- The half of a toy robot's right upper arm that faces the body. It mounts the arm on the shoulder.
- Datum: shoulder axis in the arm's seam plane; "in" is towards the body.
- Shoulder lever: a 10 mm round end face 20.5 in, with a 6 mm spigot that runs outward to 12 in.
- A spring on the spigot, 8.5 mm outside and 7 long, presses the arm on that face with 28 N. The arm must slip when posed by hand, yet hold itself straight out, which takes 16 N mm.
- Pulled outward by a child, the spring's seat takes 90 N.
- Elbow axis: 49 below; 6 mm pivot. The forearm's stop lug, 60° wide between radii 5.2 and 7.8, allows 0 to 80°. A 6 x 1.5 O-ring round the pivot presses on the knuckle's inward face and holds the elbow as it is set.
- Outer half: 2.6 mm screws 12.5 and 29 below. This half's bosses enter its 5.3 mm sockets, 1.2 deep; their floors lie 6 in at the upper screw and 1.2 out at the lower.
- Shoulder pad: two 3 mm pegs enter from above on the seam, 6 before and 6 behind the axis, and reach down to 14.5 above it.
- Friction faces stay dry. 100,000 a year.

Posing the shoulder depends on one face, so I start there. A barrel 31 mm across reaches 20.5 mm in and ends in a floor 1.5 mm thick with a 6.2 mm hole for the spigot. The lever rubs outside it and the spring sits inside. Two faces at about 4 mm radius with friction of 0.2 hold 28 × 4 × 0.2 × 2 = 45 N mm, nearly three times what the arm asks.

A thin floor alone would flex when the arm is pulled. A sleeve 6.5 mm high surrounds the spring, and six 1 mm ribs tie it to the barrel's wall. Shear round the spring is 90/(π × 8.5 × 1.5) = 2.2 MPa.

The piece is moulded in ABS, drawn straight in from the seam. Two bosses with 2.1 mm pilots take the screws. The upper one stops 6 mm short of the seam, because a boss of 20 mm would be hard to core. The knuckle has a 6.2 mm pivot hole and a curved slot whose ends stop the elbow. The flat land between them, 1.9 mm wide, takes the O-ring's 1.5 mm cord.

The model, in build123d:

```python
"""Upper arm inner right."""

import math
from bisect import bisect
from functools import cache
from itertools import accumulate
from build123d import *

def tan(angle):
    return math.tan(math.radians(angle))


def flipped(outline):
    return [(-c[0], *c[1:]) for c in reversed(outline)]


def whole(half):
    """A symmetric outline from its half at +u."""
    return half + flipped([c for c in half if c[0]])


def rect(u0, u1, v0, v1, radius=0):
    return [(u0, v0, radius), (u1, v0, radius), (u1, v1, radius), (u0, v1, radius)]


def centred(rows):
    """Rows (station, half width, height, fullness) of a symmetric body."""
    return [(r[0], -r[1], r[1], *r[2:]) for r in rows]


THIN = 1.5  # wall
DRAFT = 1
CORE_DRAFT = 0.6  # ribs and bosses
PLAY = 0.2  # between mouldings that move
GLUE = 0.05  # bond line
PILOT_D = 2.1
SCREW_HOLE_D = 2.9
BOSS_D, WELL_D, WELL_FLOOR, WELL_WALL = 5.2, 5.4, 1.6, 1.1
BOSS_LENGTH = 13  # where a shell is deeper, the other half's well reaches over the seam to the boss
NEST, NEST_PLAY = 1.2, 0.1  # each boss enters a socket in that well, which locates the halves
LEAD_IN = 0.4  # at the mouths of bores and the ends of shafts
PEG_D = 3
ARM_LENGTH = 49
ELBOW_MOST = 80
SHOULDER = {1: [(18.6, 0), (18.2, 11, 25), (15, 22.2, 1.5), (0, 22.2)], -1: [(18.6, 0), (18.3, 8, 25), (16.4, 16.6, 1), (0, 16.6)]}
SHOULDER_SLOPE = {1: [(23.2, 2.5), (10, -18), (10, -30), (40, -30), (40, 2.5)], -1: [(17, 12), (10, -18), (10, -30), (40, -30), (40, 12)]}
BARREL_D, BARREL_END = 31, 20.5
ARM_NECK = centred([(-41, 10, 10.4, 2.7), (-24, 10, 10.4, 2.7), (-10, 10.8, 10.6, 2.7)])
ARM_BAND = centred([(-33.8, 12.2, 12.5, 2.7), (-22, 12.2, 12.5, 2.7)])
BAND_RIBS, BAND_RIB_W = {1: (9.3,), -1: (1.9, 5.6, 9.3)}, 2.4  # from the middle, fore and aft; 1 is the outer half, -1 the inner
ARM_PANELS = [(whole([(7.6, -14.6, 0.8), (12.2, -2)]), 0.5), (whole([(4.8, -11, 0.6), (8.4, -2)]), 1)]
KNUCKLE_D, KNUCKLE_HALF, PIVOT_D = 20, 7.5, 6
STOP_R, STOP_SPAN = (5.2, 7.8), 60  # radii and angle of the lug on each cheek
ARM_SCREWS = [(0, -12.5, 19), (0, -29, 11)]
SLEEVE_D, SLEEVE_H, SLEEVE_RIBS = 9.4, 6.5, 6  # round the shoulder spring: they carry its seat
SPIGOT_D = 6
FRONT = Plane.XZ  # u = x, v = z, heights forward
SIDE = Plane.YZ  # u = y, v = z, heights to the robot's left
PLAN = Plane.XY


def contour(outline, grow=0, height=0):
    """The outline as a wire at that height, set out by grow, with its corners rounded."""
    spots = [Vector(c[0], c[1], height) for c in outline]
    hand = math.copysign(1, sum(a.cross(b).Z for a, b in zip(spots, spots[1:] + spots[:1])))
    corners = []
    for k, spot in enumerate(spots):
        come, go = (spot - spots[k - 1]).normalized(), (spots[(k + 1) % len(spots)] - spot).normalized()
        turn = math.atan2(come.cross(go).Z, come.dot(go))
        spot += (come + go).cross(Vector(0, 0, hand)) * (grow / (1 + come.dot(go)))
        radius = outline[k][2] if len(outline[k]) > 2 else 0
        radius = radius and max(radius + grow * hand * math.copysign(1, turn), 0.2)
        reach = radius * math.tan(abs(turn) / 2)
        corners.append((spot - come * reach, spot + (go - come).normalized() * radius * (1 / math.cos(turn / 2) - 1), spot + go * reach, radius))
    edges = []
    for (start, middle, end, radius), following in zip(corners, corners[1:] + corners[:1]):
        edges += [Edge.make_three_point_arc(start, middle, end)] if radius else []
        edges.append(Edge.make_line(end, following[0]))
    return Wire(edges)


def prism(outline, start, end, on, draft=DRAFT, grow=0):
    """The outline, true at height start, drawn to height end and narrowing by the draft."""
    if not draft:
        return Solid.extrude(on * Face(contour(outline, grow, start)), on.z_dir * (end - start))
    return Solid.make_loft([on * contour(outline, grow, start), on * contour(outline, grow - abs(end - start) * tan(draft), end)], ruled=True)


def post(spot, d, start, end, on, draft=CORE_DRAFT):
    """A round post of diameter d at height start, narrowing by the draft towards height end."""
    length = abs(end - start)
    base = Plane(on.from_local_coords((*spot, start)), on.x_dir, on.z_dir * math.copysign(1, end - start))
    return Solid.make_cone(d / 2, d / 2 - length * tan(draft), length, base) if draft else Solid.make_cylinder(d / 2, length, base)


def turned(profile, on, spot=(0, 0), side=1):
    """The outline (radius, height) revolved about the normal through spot."""
    face = Plane.XZ * Face(contour([(c[0], side * c[1], *c[2:]) for c in profile]))
    return on.location * Pos(*spot) * Solid.revolve(face, 360, Axis.Z)


def half_section(station, u0, u1, height, fullness, crest, lean, tilt, side):
    """Half a superellipse over the parting plane; lean and tilt are the draft of its flanks and of its plane."""
    turns = [k * math.pi / 200 for k in range(201)]
    rise = [height * math.sin(t) ** (2 / fullness) if 0 < k < 200 else 0 for k, t in enumerate(turns)]
    fine = [(crest + ((u1 - crest - lean * w) if t < math.pi / 2 else (u0 - crest + lean * w)) * abs(math.cos(t)) ** (2 / fullness), station + tilt * w, side * w)
        for t, w in zip(turns, rise)]
    run = [0, *accumulate(math.dist(a, b) for a, b in zip(fine, fine[1:]))]
    spots = [(bisect(run, s := run[-1] * k / 14) - 1, s) for k in range(1, 14)]
    points = [fine[0], *(tuple(a + (b - a) * (s - run[i]) / (run[i + 1] - run[i]) for a, b in zip(fine[i], fine[i + 1])) for i, s in spots), fine[-1]]
    ways = [Vector(-lean, way * tilt, way * side).normalized() * (run[-1] / 14) for way in (1, -1)]
    return Wire([Edge.make_spline(points, ways, parameters=list(range(15)), scale=False), Edge.make_line(fine[-1], fine[0])])


def faired(rows, count):
    """Rows at even steps, on curves that pass through the given ones and never overshoot them."""
    steps = [math.hypot(b[0] - a[0], max(abs(q - p) for p, q in zip(a[1:4], b[1:4]))) for a, b in zip(rows, rows[1:])]
    rates = [[(q - p) / h for p, q in zip(a, b)] for a, b, h in zip(rows, rows[1:], steps)]
    slopes = [rates[0], *([2 * p * q / (p + q) if p * q > 0 else 0 for p, q in zip(a, b)] for a, b in zip(rates, rates[1:])), rates[-1]]
    run, out = [0, *accumulate(steps)], []
    for i in range(count):
        k = min(bisect(run, s := i * run[-1] / (count - 1)), len(steps)) - 1
        t, h = (s - run[k]) / steps[k], steps[k]
        out.append([(1 + 2 * t) * (1 - t) ** 2 * a + t * (1 - t) ** 2 * h * p + t * t * (3 - 2 * t) * b + t * t * (t - 1) * h * q
            for a, b, p, q in zip(rows[k], rows[k + 1], slopes[k], slopes[k + 1])])
    return out


def hull(rows, on, side, grow=0, count=16):
    """A smooth half body through the rows, on that side of the plane, set out by grow (in, if negative). Flanks and ends have draft."""
    fine = faired([(*r[:5], r[5] if len(r) > 5 else (r[1] + r[2]) / 2) for r in rows], 300)
    first, last, way, out = fine[0][0], fine[-1][0], math.copysign(1, grow), []
    for r in faired(fine, 40) if grow else ():  # a ball of radius grow rolls along each of the three profiles
        at = min(max(r[0] + min(grow, 0) * (2 * (r[0] - first) / (last - first) - 1), first), last)
        near = [(f, math.sqrt(grow**2 - (f[0] - at) ** 2)) for f in fine if abs(f[0] - at) < abs(grow)]
        out.append((at + max(grow, 0) * (2 * (at - first) / (last - first) - 1), *(s * max(s * f[i] + lift for f, lift in near) for i, s in ((1, -way), (2, way), (3, way))), *r[4:]))
    rows, wires = faired(out or fine, count), []
    for k, r in enumerate(rows):
        a, b = rows[max(k - 1, 0)], rows[min(k + 1, count - 1)]
        steep = min(math.hypot(1, max(abs(b[1] - a[1]), abs(b[2] - a[2])) / (b[0] - a[0])), 3)
        wires.append(on * half_section(*r, tan(1.5 * DRAFT) * steep, tan(DRAFT) * (1 - 2 * (r[0] - rows[0][0]) / (rows[-1][0] - rows[0][0])), side))
    return Solid.make_loft(wires)


def union(*solids):
    return solids[0].fuse(*solids[1:])


def common(a, *others):
    for b in others:
        a = Part(a.intersect(b).solids())
    return a


def bore(spot, d, mouth, end, on, draft=0, lead=LEAD_IN):
    """A hole of diameter d with a lead-in at its mouth, narrowing by the draft towards its end."""
    way = math.copysign(1, end - mouth)
    return turned([(0, mouth), (d / 2 + lead, mouth), (d / 2, mouth + way * lead), (d / 2 - abs(end - mouth) * tan(draft), end), (0, end)], on, spot)


def screw_boss(spot, start, end, on):
    return post(spot, BOSS_D, start, end, on, -CORE_DRAFT)


def pilot(spot, start, end, on):
    return bore(spot, PILOT_D, start, end, on, 0.55, 0.3)


def boss_top(screw):
    """How far from the seam the boss ends; below zero it stands over the seam."""
    return screw[2] - BOSS_LENGTH if screw[2] > BOSS_LENGTH else -NEST


def head_seat(screw):
    return WELL_FLOOR - boss_top(screw)


def shell_boss(screw, side, on, deep):
    return screw_boss(screw[:2], side * boss_top(screw), side * deep, on)


def shell_pilot(screw, side, on):
    return pilot(screw[:2], side * boss_top(screw), side * screw[2], on)


def well_tube(screw, side, on, deep):
    return post(screw[:2], WELL_D + 2 * WELL_WALL, -side * (boss_top(screw) + NEST), side * deep, on, -CORE_DRAFT)


def screw_well(screw, side, on, deep):
    """The counterbore that sinks a screw to its seat, and the hole through the floor."""
    seat = head_seat(screw)
    return [post(screw[:2], WELL_D, side * seat, side * deep, on, -CORE_DRAFT), post(screw[:2], SCREW_HOLE_D, side * (seat - WELL_FLOOR), side * (seat + 1), on, 0)]


def boss_socket(screw, side, on, play=NEST_PLAY):
    return bore(screw[:2], BOSS_D + play, -side * (boss_top(screw) + NEST), -side * boss_top(screw), on, 0, 0.3)


def over_seam(side, on, bosses=(), wells=()):
    """The parts of these screws' bosses and wells that stand in the other half."""
    return [*(shell_boss(p, side, on, 0) for p in bosses if boss_top(p) < 0), *(well_tube(p, side, on, 0) for p in wells if boss_top(p) > 0)]


def shoulder_drum(side, grow=0):
    return turned([(0, 0)] + [(c[0] and c[0] + grow, c[1] and c[1] + grow * (c[1] > 15), *c[2:]) for c in SHOULDER[side]], SIDE, side=side)


@cache
def upper_arm_form(side, grow=0):
    slope = [(side * x, z) for x, z in SHOULDER_SLOPE[side]]
    elbow = (0, -ARM_LENGTH)
    knuckle = prism(rect(-KNUCKLE_D / 2, KNUCKLE_D / 2, -ARM_LENGTH - KNUCKLE_D / 2, -ARM_LENGTH + 22, KNUCKLE_D / 2 - 0.3), 0, side * (KNUCKLE_HALF + grow), SIDE, DRAFT, grow - 0.3)
    neck = hull(ARM_NECK, SIDE, side, grow, 6) - post(elbow, KNUCKLE_D + 6.6 - 2 * grow, side * (KNUCKLE_HALF - 0.4 + grow), side * 15, SIDE, -DRAFT)
    parts = [shoulder_drum(side, grow) - prism(slope, -30, 30, FRONT, 0, -grow), neck, knuckle, hull(ARM_BAND, SIDE, side, grow, 3)]
    if side < 0:
        parts.append(post((0, 0), BARREL_D + 2 * grow, -2, -BARREL_END - grow, SIDE, DRAFT))
    return union(*parts)


@cache
def upper_arm_skin(side):
    panels = [common(shoulder_drum(side, lift), prism(outline, 5, 25, FRONT, 0)) for outline, lift in ARM_PANELS]
    plates = [common(hull(ARM_BAND, SIDE, side, 0.45, 3), prism(rect(-20, 20, -33.2, -22.6), 0, side * 6.5, SIDE))]
    ribs = [common(hull(ARM_BAND, SIDE, side, 0.35, 3), prism(rect(s * y - BAND_RIB_W / 2, s * y + BAND_RIB_W / 2, -33, -22.8), side * 7, side * 14, SIDE))
        for y in BAND_RIBS[side] for s in (1, -1)]
    return union(upper_arm_form(side), *plates, *ribs, *panels)


def pad_peg_holes():
    return [post((0, y), PEG_D + 2 * GLUE, 13, 22, PLAN, 0) for y in (-6, 6)]


def elbow_sector(side, radii, start, end, reach):
    """Part of a ring about the elbow, between two angles from straight down, and between two distances from the seam."""
    section = SIDE.location * Rot(0, 0, start - 90) * (Plane.XZ * Face(contour(rect(*radii, *(side * x for x in reach)))))
    return Solid.revolve(section, end - start, Axis.X)


def upper_arm_openings(side):
    inside, half = KNUCKLE_HALF - THIN - 0.1, STOP_SPAN / 2 + 0.3
    pivot = post((0, -ARM_LENGTH), PIVOT_D + PLAY, side * inside, side * 9, SIDE, 0)
    slot = Pos(0, 0, -ARM_LENGTH) * elbow_sector(side, (STOP_R[0] - PLAY, STOP_R[1] + PLAY), -ELBOW_MOST - half, half, (inside, 9))  # its ends stop the elbow
    if side < 0:
        return [pivot, slot, bore((0, 0), SPIGOT_D + PLAY, -BARREL_END, -BARREL_END + 2, SIDE, 0, 0.3)]
    return [pivot, slot, *(cut for p in ARM_SCREWS for cut in screw_well(p, 1, SIDE, 22))]


def spring_sleeve():
    """Takes the pull on the shoulder spring's seat out to the barrel when the arm is levered sideways"""
    floor = THIN - BARREL_END
    top = floor + SLEEVE_H
    ribs = [Rot(360 * k / SLEEVE_RIBS, 0, 0) * prism(rect(SLEEVE_D / 2, 16.2, -0.5, 0.5), top - 0.2, floor - 1, SIDE, -CORE_DRAFT) for k in range(SLEEVE_RIBS)]
    return union(post((0, 0), SLEEVE_D + 2.3, top, floor - 1, SIDE, -CORE_DRAFT), *ribs) - post((0, 0), SLEEVE_D, floor - 2, top + 1, SIDE, -CORE_DRAFT)


def upper_arm(side):
    with BuildPart() as room:
        add(upper_arm_form(side, -THIN))
        add([well_tube(p, 1, SIDE, 22) if side > 0 else shell_boss(p, -1, SIDE, 22) for p in ARM_SCREWS], mode=Mode.SUBTRACT)
        if side < 0:
            add(spring_sleeve(), mode=Mode.SUBTRACT)
    with BuildPart() as half:
        add(upper_arm_skin(side))
        add([room.part, *pad_peg_holes()], mode=Mode.SUBTRACT)
        add(over_seam(1, SIDE, wells=ARM_SCREWS) if side > 0 else over_seam(-1, SIDE, bosses=ARM_SCREWS))
        add(upper_arm_openings(side) + [boss_socket(p, 1, SIDE) if side > 0 else shell_pilot(p, -1, SIDE) for p in ARM_SCREWS], mode=Mode.SUBTRACT)
    return half.part


@cache
def make_upper_arm_inner_left():
    return upper_arm(-1)


part = make_upper_arm_inner_left()

with BuildPart() as other:
    add(part.mirror(Plane.YZ))

result = other.part
```
